A small sheet cover closes the corner between deck and cabinet on each side of the machine. It stands on the track guard, which carries its weight, but needs something at its top front edge to hold it to the cabinet. A mechanic takes the cover off to reach a deck bolt, so this has to work with two screws and one key.

Datum: the middle of the cover's top edge, where it meets the cabinet's rear panel. The cover's top is 92 mm wide, of 2.3 mm sheet. The panel is vertical and has two M6 nuts, 28 mm to either side and 13 mm up. Screw heads are 10.5 mm wide, with ribbed washers under them. Loads are vibration and a careless knee. 80 a year.

An upright tab on the cover's top edge puts both screws in plain view from behind. It is a flat piece of the cover's own 2.3 mm S235, laser-cut and welded on; equal thickness makes an easy weld, and the two are painted together.

It is 82 mm wide, so 5 mm of the cover's top stays free at each end for the weld to stop short of the corners. At 26 mm high, it has the screws at mid-height, with 13 mm from each centre to the upper and side edges. The 10.5 mm heads lie wholly within its outline.

The holes are upright slots, 6.6 mm wide and 9 mm high, which give the M6 screws 1.5 mm up or down. Round 6.6 mm holes would leave them only 0.3 mm each way. That is too little for the cover to settle on the guard before they are tightened, as the height from guard to nuts can scatter by 1 mm in welded sheet. At the end of that way a slot shows by 0.75 mm past the screw's head, but the ribbed washer, 10 mm wide, still bears on 1.7 mm of metal at either side. The upper corners are rounded by 6 mm, because hands pass here.

The model, in build123d:

```python
"""Step tab. Stands on the step cover, against the rear panel"""

from build123d import *

SKIN = 2.28
CLEAR = {3: 3.4, 4: 4.5, 5: 5.5, 6: 6.6, 8: 9, 10: 11, 12: 13.5, 16: 17.5}
RIGHT, LEFT = SIDES = (-1, 1)
COVER_W = 92
COVER_TAB = 26
COVER_SCREWS = 56
COVER_SLOT = 9  # upright, so that the cover settles on the guard before its screws are tightened


def outline(*corners):
    """A face through corners (u, v) or (u, v, radius)."""
    with BuildSketch() as face:
        Polygon(*[corner[:2] for corner in corners], align=None)
        for u, v, radius in (corner for corner in corners if len(corner) > 2):
            fillet(face.vertices().sort_by_distance((u, v, 0))[0], radius)
    return face.sketch


def sides_of(ys, *rest):
    return [(side * ys, *rest) for side in SIDES]


half = COVER_W / 2 - 5
with BuildPart() as tab:
    with BuildSketch(Plane.YZ):
        add(outline(*sides_of(half, 0), *sides_of(-half, COVER_TAB, 6)))
        with Locations(*sides_of(COVER_SCREWS / 2, COVER_TAB / 2)):
            SlotOverall(COVER_SLOT, CLEAR[6], rotation=90, mode=Mode.SUBTRACT)
    extrude(amount=-SKIN)

result = tab.part
```
